- One half of the hinged skirt that keeps splashes off the mixing chamber of a concrete print head. Crews open it at every cleaning.
- Datum: x = 0 at the hinge plane at the back, y = 0 at the head's middle, z = 0 at the lower edge of the fixed cowl above.
- At the top it must continue the cowl's outside: (0, 170), (191, 170), (231, 153), (256, 123), (256, 0). A mirrored half meets it at y = 0.
- Two hinges on y 110, at z −115 and −295; their leaves take 4 mm rivets at y 123, 14 above and below.
- A latch keeper on the front at y 24, z −50, with two rivets 14 apart.
- A back plate of the head, 279.4 wide, reaches down to z −77 behind x = 0.
- The nozzle's tip is at z −389; stay at least 15 above it. At the foot both halves together may be 310 wide, to work beside printed walls.
- 200 a year.

Splashes weigh little and hands open this part daily, so it should be light and free of sharp edges. I cut it from 1.9 mm 5052 sheet, brush the edges, bend it and paint it; it weighs under 1 kg. Press tools wouldn't pay at this number.

Four bends with an inner radius of 6 make five flat panels that follow the cowl's outline. All but the back one lean in by 30 towards the foot, so the two halves are 280 wide there. The lower edge lies at z −365, which is 24 above the nozzle's tip.

A gap of 2 under the cowl and 0.6 to the middle lets the half swing without scraping. The back panel has to pass the head's plate, so it is notched: down to z −81 it starts at y 141.7, 2 outside the plate, and below that it runs in to the hinges. Six 4.1 holes take the rivets of hinges and keeper.

CAD program (CadQuery, mm):

```python
"""Cowl skirt right. The brief's datum lies at x = 44.05, z = -175 here; y is the same."""

import math
import cadquery as cq

EDGE_BREAK = 0.3  # on the cut edges of the outline, which are brushed
ADAPTER = 25
SPINE = 19.05
SHEET = 1.9
BEND_R = 6
COWL_SEAM = -175
COWL_BOTTOM = -540
COWL_PLAN = [(235, 170), (275, 153), (300, 123)]  # side, facet, front
SKIRT_TAPER = 30
LATCH_HEIGHT = -225
SKIRT_HINGE_Y = 110
SKIRT_HINGE_HEIGHTS = (-290, -470)


def inset(outline, by):
    """The outline moved inward."""
    points, moved = [complex(*p) for p in outline], []
    turn = math.copysign(1, sum((a.conjugate() * b).imag for a, b in zip(points, points[1:] + points)))
    for before, p, after in zip(points[-1:] + points, points, points[1:] + points):
        a, b = (p - before) / abs(p - before), (after - p) / abs(after - p)
        q = p + 1j * turn * by * (a + b) / (1 + (b / a).real)
        moved.append((q.real, q.imag))
    return moved


def broken(profile, by):
    """The profile with its corners chamfered."""
    out = []
    for k, p in enumerate(profile):
        near = (profile[k - 1], profile[(k + 1) % len(profile)])
        out += [p + (q - p).normalized() * by for q in near]
    return out


def laid_out(panels, inside):
    """Each panel less its bends, its inward normal, and the bends: parent, ends on the parent, way out of it, angle."""
    whole = [[cq.Vector(*p) for p in corners] for _, corners in panels]
    normals = [(c[1] - c[0]).cross(c[2] - c[0]).normalized() for c in whole]
    normals = [n * math.copysign(1, n.dot(cq.Vector(*inside) - c[0])) for n, c in zip(normals, whole)]
    flats, folds, bends = list(whole), [], []
    for child, (parent, _) in list(enumerate(panels))[1:]:
        a, b = [p for p in whole[child] if abs((p - whole[parent][0]).dot(normals[parent])) < 1e-3]
        angle = math.acos(normals[parent].dot(normals[child]))
        back, along, inward = (BEND_R + SHEET) * math.tan(angle / 2), (b - a).normalized(), {}
        for k, other in ((parent, child), (child, parent)):
            inward[k] = (normals[other] - normals[k] * math.cos(angle)).normalized()
            kept = []
            for p, q in zip(flats[k], flats[k][1:] + flats[k]):
                dp, dq = (p - a).dot(inward[k]) - back, (q - a).dot(inward[k]) - back
                if dp > 0:
                    kept.append(p)
                if dp * dq < 0:
                    kept.append(p + (q - p) * (dp / (dp - dq)))
            flats[k] = kept
        folds.append((parent, child, a, along, inward, back, angle))
    for parent, child, a, along, inward, back, angle in folds:
        spans = [sorted((p - a).dot(along) for p in flats[k] if abs((p - a).dot(inward[k]) - back) < 1e-3) for k in (parent, child)]
        ends = [a + inward[parent] * back + along * s for s in (max(s[0] for s in spans), min(s[-1] for s in spans))]
        bends.append((parent, ends, inward[parent] * -1, angle))
    return flats, normals, bends


def fold(panels, inside):
    """The bends, and the panels with their free edges broken."""
    flats, normals, lines = laid_out(panels, inside)
    bends, sheets = [], []
    for parent, (a, b), out, angle in lines:
        n = normals[parent]
        section = broken([a, b, b + n * SHEET, a + n * SHEET], 0.8 * EDGE_BREAK)
        centre = a + n * (BEND_R + SHEET)
        bends.append(cq.Solid.revolve(cq.Wire.makePolygon(section, close=True), [], math.degrees(angle), centre, centre + out.cross(n)))

    def is_free(edge, n):
        middle = cq.Vertex.makeVertex(*edge.positionAt(0.5).toTuple())
        return abs(edge.tangentAt(0).dot(n)) < 0.5 and all(bend.distance(middle) > 0.01 for bend in bends)

    for corners, n in zip(flats, normals):
        sheet = cq.Workplane(obj=cq.Solid.extrudeLinear(cq.Wire.makePolygon(corners, close=True), [], n * SHEET))
        sheets.append(sheet.edges().filter(lambda edge: is_free(edge, n)).chamfer(EDGE_BREAK).val())
    first, *rest = bends + sheets
    return cq.Workplane(obj=first.fuse(*rest).clean())


SPINE_SIZE = (279.4, -252, 608)
SPINE_FRONT = ADAPTER + SPINE
COWL_HALF, COWL_FRONT, COWL_INSIDE, SEAM_GAP = COWL_PLAN[0][1], COWL_PLAN[2][0], (150, 0, 0), 0.6
SKIRT_TOP = COWL_SEAM - 2
SKIRT_LEAN = math.atan2(SKIRT_TAPER, SKIRT_TOP - COWL_BOTTOM)
HINGE_RIVETS = (26, 28)
LATCH_RIVETS = (76, 14)
RIVET_HOLE = 4.1


def skirt_panels():
    top = [(SPINE_FRONT, SKIRT_HINGE_Y + SEAM_GAP), (SPINE_FRONT, COWL_HALF), *COWL_PLAN, (COWL_FRONT, SEAM_GAP)]
    bottom = [top[0], (SPINE_FRONT, COWL_HALF - SKIRT_TAPER), *inset(top, SKIRT_TAPER)[2:5], (COWL_FRONT - SKIRT_TAPER, SEAM_GAP)]
    faces = [[(*top[k], SKIRT_TOP), (*top[k + 1], SKIRT_TOP), (*bottom[k + 1], COWL_BOTTOM), (*bottom[k], COWL_BOTTOM)] for k in range(5)]
    beside, below = SPINE_SIZE[0] / 2 + 2, SPINE_SIZE[1] - 4
    faces[0] = [*faces[0][1:], *[(SPINE_FRONT, y, z) for y, z in ((top[0][1], below), (beside, below), (beside, SKIRT_TOP))]]  # notched round the spine
    return [(None, faces[1]), (0, faces[0]), (0, faces[2]), (2, faces[3]), (3, faces[4])]


hinge_holes = (
    cq.Workplane("YZ", origin=(SPINE_FRONT, 0, 0))
    .pushPoints([(SKIRT_HINGE_Y + HINGE_RIVETS[0] / 2, z + v * HINGE_RIVETS[1] / 2) for z in SKIRT_HINGE_HEIGHTS for v in (-1, 1)])
    .circle(RIVET_HOLE / 2)
    .extrude(2 * SHEET, both=True)
)

front = cq.Plane(
    origin=(COWL_FRONT, 0, SKIRT_TOP),
    xDir=(0, 1, 0),
    normal=(math.cos(SKIRT_LEAN), 0, -math.sin(SKIRT_LEAN)),
)
latch_holes = (
    cq.Workplane(front)
    .pushPoints([(-14 + LATCH_RIVETS[0] / 2, LATCH_HEIGHT - SKIRT_TOP + v * LATCH_RIVETS[1] / 2) for v in (-1, 1)])
    .circle(RIVET_HOLE / 2)
    .extrude(2 * SHEET, both=True)
)

result = fold(skirt_panels(), COWL_INSIDE).cut(hinge_holes).cut(latch_holes)
```
